A hand-held hydraulic tool works upside down as well as upright, and its oil store must never let the pump draw air. This part encloses that oil round the pump's riser. z = 0 is its lower end.

- Pump boss: 35 mm diameter, top at z 11; oil leaves and returns through its top face.
- Riser: 18 mm diameter, running up through the middle.
- Filler plug: 4.6 mm barb, then a 4 mm neck 4.15 mm long; it must sit near the top when the tool stands upright.
- 18 ml goes out and back at each stroke, with a good reserve.
- Mineral oil, 0 to 40 °C, near atmospheric pressure.
- Room: 41 mm across up to z 60, then 30 mm front to back, up to z 80.
- 2,000 a year.

A rigid tank would need an air space, and the pump would find it when inverted. A soft bag that collapses as oil leaves has none, so this is a sleeve of nitrile rubber, which stands mineral oil, with a 1.5 mm wall.

It is one tube, 34.6 mm inside over the boss, closing over a short cone to 17.6 mm on the riser. Both ends are 0.4 mm under their seats, so they grip before clamps go on, and each has a straight length for a 7 mm clamp. The space above the boss is about 33 ml, nearly twice the stroke's 18 ml.

The filler is a 3.6 mm neck on the shoulder, beside the riser, so it opens near the top with the tool upright. It stretches over the plug's neck and closes behind the barb. The cone rises some 3 mm above the neck's mouth, to the riser, and a plain upright fill would leave nearly half a millilitre of air there for the pump to find when inverted. So the unit is evacuated first, then filled through the neck.

The piece is compression moulded on a mandrel and strips off through its wide end. The outside of the cone is shifted up a little to keep the wall even.

CAD program (OpenSCAD, mm):

```openscad
// Reservoir.

$fn = 96;
eps = 0.01;

RISER_D = 18;
BOSS_D = 35;
BLADDER_WALL = 1.5;
BLADDER_STRETCH = 0.4;
BLADDER = [for (p = [[BOSS_D, 0], [BOSS_D, 56], [RISER_D, 62], [RISER_D, 72]]) p - [BLADDER_STRETCH, 0]];
// opens on the cone, a little below the oil's highest point
FILLER_Y = 15.2;
FILLER_BORE = 3.6;
FILLER_TOP = 67;

// A solid of revolution about z, from [diameter, z] pairs.
module turned(outline) {
    rotate_extrude()
        polygon(concat(
            [[0, outline[0][1]]],
            [for (p = outline) [p[0] / 2, p[1]]],
            [[0, outline[len(outline) - 1][1]]]
        ));
}

module reservoir_room() {
    ends = [-eps, 0, 0, eps];  // runs out through both open ends
    turned([for (i = [0:3]) BLADDER[i] + [0, ends[i]]]);
    translate([0, FILLER_Y, 0])
        cylinder(d = FILLER_BORE, h = FILLER_TOP + eps);
}

slope = [0, 0.7, 0.7, 0];  // the slope keeps the wall even over the cone
shoulder = BLADDER[1][1];

module filler_wall() {
    translate([0, FILLER_Y, shoulder])
        cylinder(r = FILLER_BORE / 2 + BLADDER_WALL, h = FILLER_TOP - shoulder);
}

difference() {
    union() {
        turned([for (i = [0:3]) BLADDER[i] + [2 * BLADDER_WALL, slope[i]]]);
        filler_wall();
    }
    reservoir_room();
}
```
